Background: a worm gear motor moves a test joint through a cord that winds on this drum. Ten are needed a year.

Distances run along the axis from the drum's rear face.
1. Rear: a brass hub goes in from behind, with a 12 mm hexagon 7.5 mm long, then a 10 mm shank 10 mm long. Its M2.5 set screw, at 3.75 mm, must stay reachable from the side.
2. Front: a bearing of 10 mm bore starts at 42.5 mm. The hub's own bearing lies 2.5 mm behind the rear face, and the two bearings' middles are 49 mm apart.
3. Cord: 1.6 mm thick, five turns at 3 mm pitch, its centre at 7.8 mm radius. Over 2.7 turns of travel its two strands leave between 15 and 24 mm, and between 30 and 39 mm. Both are tightened to about 100 N.
4. The cord must not slip.
5. A pulley rim passes 8.9 mm from the axis.
6. Torque: up to 1.5 N m.

The cord must neither slip nor climb over itself. A half-round helical groove of 3 mm pitch guides it, from 10 to 40 mm, which covers all positions of both strands. Starting at 10 mm, it also stays clear of the hexagon's pocket. The drum is 16.2 mm across and passes the pulley with 0.8 mm to spare. The cord on it reaches 7.8 + 0.8 = 8.6 mm from the axis, and passes with only 0.3 mm.

Against slip, the cord is knotted into a cross hole at 26.5 mm, with a 5.5 mm pocket for the knot. That is the weakest section. The full torque makes a difference of 1.5 / 0.0078 = 192 N between the strands: one rises to 196 N, the other falls to 4 N, and together they still pull with 200 N. At mid-span this gives 200 × 49 / 4 = 2450 N mm, over about 120 mm³: 20 MPa.

The groove and the pockets have overhangs whichever way the drum lies. Sintered PA12 needs no supports for them.

The hexagon's pocket is 12.3 mm and the shank's bore 10.1 mm, which leaves room for epoxy. A 3 mm side hole reaches the set screw. The front stub is turned to 9.98 mm, to slide into the bearing.

The model, in FreeCAD:

```python
"""Drum. z = 0 is its rear face; BLOCK_D, CORD_FRONT, DRUM_GROOVES and PLATE_BACK count from a plane 28 mm behind it."""

import math
import FreeCAD as App
import Part
from FreeCAD import Vector

X = Vector(1, 0, 0)
Z = Vector(0, 0, 1)
LEAD_IN = 0.5
BLOCK_D = 29
BLOCK_FACE = 2
CORD_PITCH = 3
CORD_FRONT = 65
GROOVE_R, DRUM_D, DRUM_SHOULDER, DRUM_GROOVES = 1.1, 16.2, 13.5, (38, 68)  # half-round grooves, open to their full width
DRUM_HUB_AF = 12
DRUM_HUB_L = 7.5
SHANK_D = 10
SHANK_L = 10
HEX_GLUE, SHANK_GLUE = 0.3, 0.1  # room for the epoxy round the hub's hexagon and its shank, on the diameter
SET_SCREW_D = 2.5
DRUM_GAP = 1
KNOT_TURN, BIGHT_D, KNOT_D, KNOT_L = 3.5, 3.2, 5.5, 6  # the cord is knotted into the drum at the turn that never winds off
PLATE_BACK = 70.5
SMALL_BORE = 10
SEAT_PLAY = 0.02
STUB = SMALL_BORE - SEAT_PLAY
STUB_L = 5


def rod(start, along, d, length):
    return Part.makeCylinder(d / 2, length, Vector(*start), along)


def drill(shape, holes):
    for hole in holes:
        shape = shape.cut(rod(*hole))
    return shape


def round_pin(pin, r, angle):
    return pin[0] + r * math.cos(math.radians(angle)), pin[1] + r * math.sin(math.radians(angle))


CARRIER_FRONT = BLOCK_D - BLOCK_FACE


def turned(profile):
    points = [Vector(x, 0, z) for x, z in profile]
    return Part.Face(Part.makePolygon(points + points[:1])).revolve(Vector(0, 0, 0), Z, 360)


def groove(radius, lead, z):
    """The room of a cord that winds one turn clockwise toward the drum's rear from a height on."""
    path = Part.makeHelix(lead, lead, radius)
    circle = Part.makeCircle(GROOVE_R, Vector(radius, 0, 0))
    slope = math.degrees(math.atan2(lead, math.tau * radius))
    circle.rotate(Vector(0, 0, 0), X, slope - 90)
    turn = Part.Wire(path).makePipeShell([Part.Wire(circle)], True, True)
    return turn.translated(Vector(0, 0, z - lead))


DRUM_BACK = CARRIER_FRONT + DRUM_GAP
DRUM_L = PLATE_BACK - DRUM_BACK
DRUM_END = DRUM_L + STUB_L
KNOT_Z = CORD_FRONT - KNOT_TURN * CORD_PITCH - DRUM_BACK
DRUM_HOLES = [((0, 0, DRUM_HUB_L), Z, SHANK_D + SHANK_GLUE, SHANK_L + 3.5)]

r, stub = DRUM_D / 2, STUB / 2
part = turned([(0, 0), (r, 0), (r, DRUM_L - 1.4), (DRUM_SHOULDER / 2, DRUM_L), (stub, DRUM_L), (stub, DRUM_END - LEAD_IN), (stub - LEAD_IN, DRUM_END), (0, DRUM_END)])
turn = groove(r, CORD_PITCH, 0)
for out in range(DRUM_GROOVES[0] + CORD_PITCH, DRUM_GROOVES[1] + 1, CORD_PITCH):
    part = part.cut(turn.translated(Vector(0, 0, out - DRUM_BACK)))

hex_r = (DRUM_HUB_AF + HEX_GLUE) / 2 / math.cos(math.radians(30))
corners = [Vector(*round_pin((0, 0), hex_r, 30 + 60 * k), 0) for k in range(6)]
hexagon = Part.Face(Part.makePolygon(corners + corners[:1]))
part = part.cut(hexagon.extrude(Vector(0, 0, DRUM_HUB_L)))
mouth = [e for e in part.Edges if isinstance(e.Curve, Part.Line) and abs(e.CenterOfMass.z) < 1e-5]
part = part.makeChamfer(0.3, mouth)

part = drill(part, [*DRUM_HOLES, ((0, 0, DRUM_HUB_L / 2), X, SET_SCREW_D + 0.5, DRUM_D)])
part = drill(part, [((-DRUM_D, 0, KNOT_Z), X, BIGHT_D, 2 * DRUM_D), ((r - GROOVE_R - KNOT_L, 0, KNOT_Z), X, KNOT_D, DRUM_D)])
part = drill(part, [((0, 0, DRUM_END), -Z, 2.4, 8), *[((*round_pin((0, 0), 3, 60 + 90 * k), DRUM_END), -Z, 1.6, 6) for k in range(4)]])

result = part
Part.show(result)
```
